- Job: holds a belt idler at the right height above the frame of a lifting AGV.
- Datum: the frame plate's top. The plate is 12.7 mm thick, with an M10 thread on the idler's axis.
- Two belts run on the idler, their common middle at 61 mm height.
- Idler: a roller 34 mm wide on a fixed sleeve 36 mm long, 20 mm outside, 10.1 mm bore. The roller must turn freely.
- Side pull of both belts: up to 1 kN at their middle.
- A sliding motor bracket comes within 19 mm of the axis.
- 800 a year.

The belts' middle is at 61 mm and half the sleeve is 18, so the pedestal is 43 mm high. It carries the sleeve, and the roller, being shorter, turns 1 mm clear of it.

One long M10 screw runs through sleeve and pedestal into the frame. The side pull tries to tip the stack with 1 kN × 61 mm = 61 N m. A foot 28 mm across, clamped with about 25 kN, stays shut up to some 100 N m, so the joint doesn't work loose. Bending in the tube is about 29 MPa.

The foot also stays 5 mm clear of the sliding bracket. The part is a plain ring with a 10.5 mm bore, turned from C45 bar and zinc plated; it has no right or wrong way up.

CAD program (CadQuery, mm):

```python
"""Idler pedestal."""

import cadquery as cq

LEAD = 0.5  # lead-in chamfer
BED_Z = 140
FACING = 1  # milled off the lift's seats after welding, all in one set-up
SEAT_Z = BED_Z - FACING
BEARING = (20, 47, 14)  # 7204
HOUSING_FLOOR = 7
BEARING_Z = SEAT_Z + HOUSING_FLOOR
PULLEY_Z = BEARING_Z + 2 * BEARING[2]
PULLEY_HUB = 10
PULLEY_FLANGE = 2
BELT_TRACK = 14
TRACKS_Z = [PULLEY_HUB + PULLEY_FLANGE + k * (BELT_TRACK + PULLEY_FLANGE) for k in range(2)]  # above the pulley's hub face
BELTS_Z = [PULLEY_Z + z + BELT_TRACK / 2 for z in TRACKS_Z]  # the middle of each belt
BELT_Z = sum(BELTS_Z) / 2
IDLER_HUB = 36
PEDESTAL_D, PEDESTAL_BORE, PEDESTAL_H = 28, 10.5, BELT_Z - IDLER_HUB / 2 - BED_Z

result = (
    cq.Workplane("XY")
    .circle(PEDESTAL_D / 2)
    .circle(PEDESTAL_BORE / 2)
    .extrude(PEDESTAL_H)
    .faces("<Z or >Z")
    .edges()
    .chamfer(LEAD)
)
```
